A short pallet lane stands on six posts on a concrete floor, and each post needs a plate under it. Measure from the post's outer face, on its centre line. The post's foot is up to 174 mm wide and 6 mm thick, and reaches 76 mm back. It has 11 mm holes 60 mm to each side and 48 mm back, for M10 × 20 bolts; their tips must not touch the floor. Two M12 floor anchors stand 60 mm to each side and 96 mm back. They are drilled on site, so allow 1.5 mm of shift each way for setting the gauge between the rails. At worst one post carries all of one rail's load, 16 kN. The hall is dry. We need 900 a year.

The plate spreads the load, takes the post's bolts and lets the post be shifted. I cut it by laser from 15 mm S235, tap it and zinc plate it.

It is 174 by 116 mm. The post's upright stands at the plate's outer edge, so the floor bears mostly there and the anchors hold the back down. With 16 kN over that edge and the floor bearing on the outer 30 mm, the two anchors together pull 16,000 × 15 / (96 − 15) = 3,000 N, and the floor takes (16,000 + 3,000) / (174 × 30) = 3.6 N/mm². Even C20/25 concrete may bear 11 N/mm². The bolts set the thickness: 20 mm less the 6 mm foot leaves 14 mm in the thread, and the tip stops 1 mm above the floor. No nut is needed underneath.

The anchor holes are 15 mm for M12, which gives the 1.5 mm each way. They lie 20 mm behind the end of the foot, so a 24 mm washer clears it by 8 mm, and 12.5 mm of plate remains behind them.

CAD program (OpenSCAD, mm):

```openscad
// Sole plate.

$fn = 96;

SOLE_T = 15;
POST_W = 174;
FOOT_HOLES = 120;
FOOT_HOLE_Y = 48;
ANCHOR_Y = 96;
SOLE_L = 116;
CORNER_R = 3;
SIDES = [-1, 1];
eps = 0.01;

module pair(distance, v = 0) {
    for (s = SIDES)
        translate([s * distance / 2, v, 0])
            children();
}

module hole(d) {
    translate([0, 0, -eps])
        cylinder(d = d, h = SOLE_T + 2 * eps);
}

difference() {
    linear_extrude(height = SOLE_T)
        offset(r = CORNER_R)
            offset(delta = -CORNER_R)
                translate([-POST_W / 2, 0])
                    square([POST_W, SOLE_L]);

    pair(FOOT_HOLES, v = FOOT_HOLE_Y) hole(10);  // M10
    pair(FOOT_HOLES, v = ANCHOR_Y) hole(15);  // for M12 floor anchors, on which the gauge is set; they belong to the building
}
```
